A long aluminium feed beam slides to and fro on two steel saddles. This part lies on each saddle and takes the wear.

- Saddle: 280 mm along the beam, 320 across, flat.
- The beam's foot is 220 mm wide and slides down the middle over a stroke of 1,800 mm. A groove 88 mm wide runs along the middle of its underside, so it bears on two bands, each 66 mm wide.
- Guide shoes, 240 mm long, stand on the part on both sides of the foot, on shims 48 mm wide. Each is held by three M16 screws that pass through into the saddle, at −90, 0 and 90 mm along and 136 mm from the centre line.
- Load: about 20 kN from the beam, plus the clamping of the screws.
- Wet grit, little grease.
- It must be replaceable with hand tools.
- 36 a year.

Aluminium would gall on bare steel, so a plastic face goes between them. Acetal slides with little grease and hardly swells in water. A flat sheet needs no machining: it is cut from 12 mm by water jet, since acetal gives off formaldehyde under a laser.

At 240 × 320 mm it matches the shoes' length and the saddle's width. The beam's 20 kN on two bands of 240 × 66 mm is only 0.63 MPa. The screws press harder. At 45 kN each, six of them squeeze the two 48 mm strips under the shims at about 12.5 MPa, and I set that as the limit so the plastic doesn't creep away.

Six 17.5 mm holes let the screws through, and the same screws keep the pad in place, so there is no glue or recess. It is symmetrical, so it fits either way up. Turning a worn pad over gains nothing, though: it stays just as thin under the foot, so it must be replaced.

The model, in CadQuery:

```python
"""Saddle pad."""

import cadquery as cq

CLEAR = {4: 4.5, 5: 5.5, 6: 6.6, 8: 9, 10: 11, 12: 13.5, 16: 17.5, 20: 22, 24: 26}
SADDLE_W = 320
SHOE_L = 240
SHOE_BOLTS = [(x, 136) for x in (-90, 0, 90)]
SADDLE_PAD_T = 12

result = (
    cq.Workplane("XY")
    .box(SHOE_L, SADDLE_W, SADDLE_PAD_T)
    .edges("|Z")
    .fillet(5)
    .faces(">Z")
    .workplane(origin=(0, 0, 0))
    .pushPoints(SHOE_BOLTS + [(x, -y) for x, y in SHOE_BOLTS])
    .hole(CLEAR[16])
)
```
